The turntable in a jellyfish lamp's head carries eight small gears with tentacles below them. Light from above should pass through it. Heights are from the hub's lower flange, on which it rests.

- Hub: journal 18.4 mm across, up to 1.5; upper flange at 4.8.
- Drive: 14-tooth gear, module 0.5, shift +0.3, axis 4.5 mm off centre, at 1.9 to 3.9. The carrier makes 7 turns for its 16.
- Tentacle gears: evenly spaced on radius 21, shanks 4.85 mm across from 1.75 down to −4.2, teeth 11 mm across from 2.1 up. A child must see which way to turn each one when fitting it; each has a pointer on top of its teeth.
- Sun gear: turns outside radius 12, above 2.1.
- Outer ring: bore 71.6 mm, rests on the carrier at 1.75.
- A 2.2 mm key tip, coming down to 7.2 at radius 21, must be able to lock it.
- Torque up to 114 N mm from the drive gear, and 300 N mm from the tentacle gears against the key; 9 rpm. 50,000 yearly.

Clear PC passes the light and is stiff enough for a disc 71 mm across and 1.6 mm thick. A rim, 2.9 mm high in all, stiffens the edge and gives the outer ring its running face. One moulding also holds the teeth and all bearings.

The ratio of 16 to 7 from 14 teeth means 32 inner teeth, and (32 − 14) × 0.25 = 4.5 mm fits the drive's offset. At 114 N mm they carry 114/8 = 14 N. They stand in a raised collar of 10.6 mm radius, inside the sun gear.

Each tentacle gear runs in a tapered boss about 5.7 mm deep, longer than its shank is wide, so the tentacle hangs upright. Four hollow pegs stand between the gears, about 0.3 mm clear of their teeth, and the key's tip enters one to lock the carrier. That peg then takes 300/21 = 14 N. Sunk arrows show how each gear must face.

The gate sits on a 0.5 mm flat of the rim, clear of the ring that runs round it.

The part in CadQuery (millimetres):

```python
"""Planet carrier. Heights are from the underside of the lamp's head: the hub's lower flange, the brief's zero, is at 9.5, and the disc is drawn 0.1 above it."""

import math
import cadquery as cq

AXIS = (0, 0)
DRAFT = 0.6  # degrees, on bosses, bores and other deep faces
PLAY = 0.2
GATE_FLAT = 0.5  # depth of the flats that sink the edge gates of round pieces


def polar(radius, angle, origin=AXIS):
    return (origin[0] + radius * math.cos(math.radians(angle)), origin[1] + radius * math.sin(math.radians(angle)))


def circle_of(count, radius, first=0):
    return [polar(radius, first + 360 * k / count) for k in range(count)]


MODULE, PRESSURE_ANGLE, THINNING, SHIFT = 0.5, 20, 0.06, 0.3
Z_INNER = 32
Z_SUN = 64
Z_PLANET = 20
END_PLAY = 0.1


def centres(a, b):
    return MODULE * (a + b) / 2


HUB_JOURNAL_R = 9.2
DISC_Z = 9.6
DISC_TOP = 11.2
LOW_TEETH_Z = 11.4
HUB_SPLIT = 14.3
WORKS_TOP = 18.1
DRIVE_FACE = 2
CARRIER_R = 35.5
PLANETS = 8
ORBIT_R = centres(Z_SUN, Z_PLANET)
CARRIER_BORE_R, CARRIER_PEG_D, PLANET_Z, PLANET_D = 10.6, 4.7, 5.3, 4.85
CARRIER_RIM, CARRIER_FLAT = 1.4, CARRIER_R - GATE_FLAT  # the rim's wall, and the flat that keeps its gate off the ring frame
MARK_R, MARK_SIZE, MARK_DEPTH = 28, 1.2, 0.3  # timing marks of the planets
KEY_POCKET_D = 2.5


def lean(height, draft=DRAFT):
    return abs(height) * math.tan(math.radians(draft))


def boss(d, root, tip, places):
    """Round bosses or cored holes, d across at the height root and narrowing toward the height tip."""
    cone = cq.Solid.makeCone(
        d / 2,
        d / 2 - lean(tip - root),
        abs(tip - root),
        cq.Vector(0, 0, root),
        cq.Vector(0, 0, 1 if tip > root else -1),
    )
    return cq.Workplane("XY").pushPoints(places).eachpoint(lambda loc: cone.moved(loc))


def plain(d, low, high):
    """Short or gripping rounds, which go without draft."""
    return cq.Workplane("XY", origin=(0, 0, low)).circle(d / 2).extrude(high - low)


def flatted(d, flat, low, high):
    """A D section with its flat toward +y."""
    half = math.sqrt((d / 2) ** 2 - flat**2)
    return (
        cq.Workplane("XY", origin=(0, 0, low))
        .moveTo(half, flat)
        .threePointArc((0, -d / 2), (-half, flat))
        .close()
        .extrude(high - low)
    )


def toothed(count, low, high, shift=0.0):
    """The room inside an internal gear, with involute flanks."""
    pitch, angle = MODULE * count / 2, math.radians(PRESSURE_ANGLE)
    base = pitch * math.cos(angle)
    tip = pitch + MODULE * (shift + 1.25)
    root = pitch + MODULE * (shift - 0.9)
    thick = MODULE * (math.pi / 2 + 2 * shift * math.tan(angle)) + THINNING

    def point(radius, tooth, side):
        roll = math.acos(min(base / radius, 1))
        half = thick / 2 / pitch + math.tan(angle) - angle - math.tan(roll) + roll
        return polar(radius, 360 * tooth / count + side * math.degrees(half))

    middle = (root + tip) / 2
    outline = cq.Workplane("XY", origin=(0, 0, low)).moveTo(*point(root, 0, -1))
    for k in range(count):
        if k:
            outline = outline.lineTo(*point(root, k, -1))
        outline = (
            outline.threePointArc(point(middle, k, -1), point(tip, k, -1))
            .lineTo(*point(tip, k, 1))
            .threePointArc(point(middle, k, 1), point(root, k, 1))
        )
    return outline.close().extrude(high - low)


holes, pegs = circle_of(PLANETS, ORBIT_R), circle_of(PLANETS // 2, ORBIT_R, 180 / PLANETS)

rim = DISC_Z - 1.3
carrier = flatted(2 * CARRIER_R, CARRIER_FLAT, rim, DISC_TOP)
carrier = carrier.cut(flatted(2 * (CARRIER_R - CARRIER_RIM), CARRIER_FLAT - CARRIER_RIM, rim, DISC_Z))
carrier = carrier.union(plain(2 * CARRIER_BORE_R, DISC_TOP, HUB_SPLIT - END_PLAY))
for low, high in ((DISC_Z, LOW_TEETH_Z), (LOW_TEETH_Z + DRIVE_FACE, HUB_SPLIT)):
    carrier = carrier.cut(plain(2 * HUB_JOURNAL_R + PLAY, low, high))
carrier = carrier.cut(toothed(Z_INNER, LOW_TEETH_Z, LOW_TEETH_Z + DRIVE_FACE, SHIFT))
carrier = carrier.union(boss(PLANET_D + 2.7, DISC_Z, PLANET_Z + 0.2, holes))
carrier = carrier.cut(boss(PLANET_D + PLAY, DISC_TOP, PLANET_Z, holes))
# hollow pegs: the key's tip enters one to fix the carrier
carrier = carrier.union(boss(CARRIER_PEG_D + 0.05, DISC_TOP, WORKS_TOP, pegs))
carrier = carrier.cut(boss(KEY_POCKET_D, WORKS_TOP, DISC_TOP, pegs))

# an arrow at each planet, which that one's pointer must face
marks = cq.Workplane("XY", origin=(0, 0, DISC_TOP))
for k in range(PLANETS):
    angle = 360 * k / PLANETS
    centre = polar(MARK_R, angle)
    marks = marks.polyline([polar(MARK_SIZE, angle + turn, centre) for turn in (180, 300, 60)]).close()
carrier = carrier.cut(marks.extrude(-MARK_DEPTH))

result = carrier
```
